A brushless motor's rotor has fourteen magnets inside a thin aluminium bell. The ring between them must carry the flux from each magnet to the next. Four motors a craft make 2,000 rings a year.

- Inside: the magnets are glued in on a 24.36 mm outside diameter. Their inner faces are 3.6 mm wide, and the field there is about 1.09 T.
- Outside: the bell will be bored to suit the ring, with 0.02 mm for glue all round. Its skirt is 27.5 mm across at the open edge and must keep 0.3 mm of wall.
- Length: the ring slides in from the open edge to a step 9 mm up, and ends flush.

The rotor turns at up to 30,000 rpm, and each magnet weighs 0.25 g. Damp air will reach the ring.

Flux needs iron, so the ring is mild steel, turned, bored and parted from tube in one chucking, then nickel plated against rust.

Its wall is the one real choice. Half of each magnet's flux turns to either side, so the steel carries 1.09 × 1.8 / wall. At 1.2 mm that is 1.64 T, just under where mild steel saturates. At 1.0 mm it would be near 2 T, and flux would leak out.

The bore is 24.4 mm, which leaves 0.02 mm of glue round the magnets, so the outside is 26.8 mm. The bell's skirt then keeps 0.33 mm at its edge, so there is no room for a thicker wall.

Strength is no concern. At 30,000 rpm the magnets pull 64 N round the ring, or 6 MPa over its 1.2 × 9 mm section, and its own mass adds about 13 MPa. A 0.3 mm chamfer on the outer edge at one end leads the ring into the bell.

CAD program (CadQuery, mm):

```python
"""Flux ring."""

import cadquery as cq

STATOR_D = 22
MAGNET_T = 1
AIR_GAP = 0.2
FLUX_ID = STATOR_D + 2 * (AIR_GAP + MAGNET_T)
FLUX_T = 1.2
FLUX_OD = FLUX_ID + 2 * FLUX_T
FLUX_H = 9

result = (
    cq.Workplane("XY")
    .circle(FLUX_OD / 2)
    .extrude(FLUX_H)
    .faces(">Z")
    .edges()
    .chamfer(0.3)
    .cut(cq.Workplane("XY").circle(FLUX_ID / 2).extrude(FLUX_H))
)
```
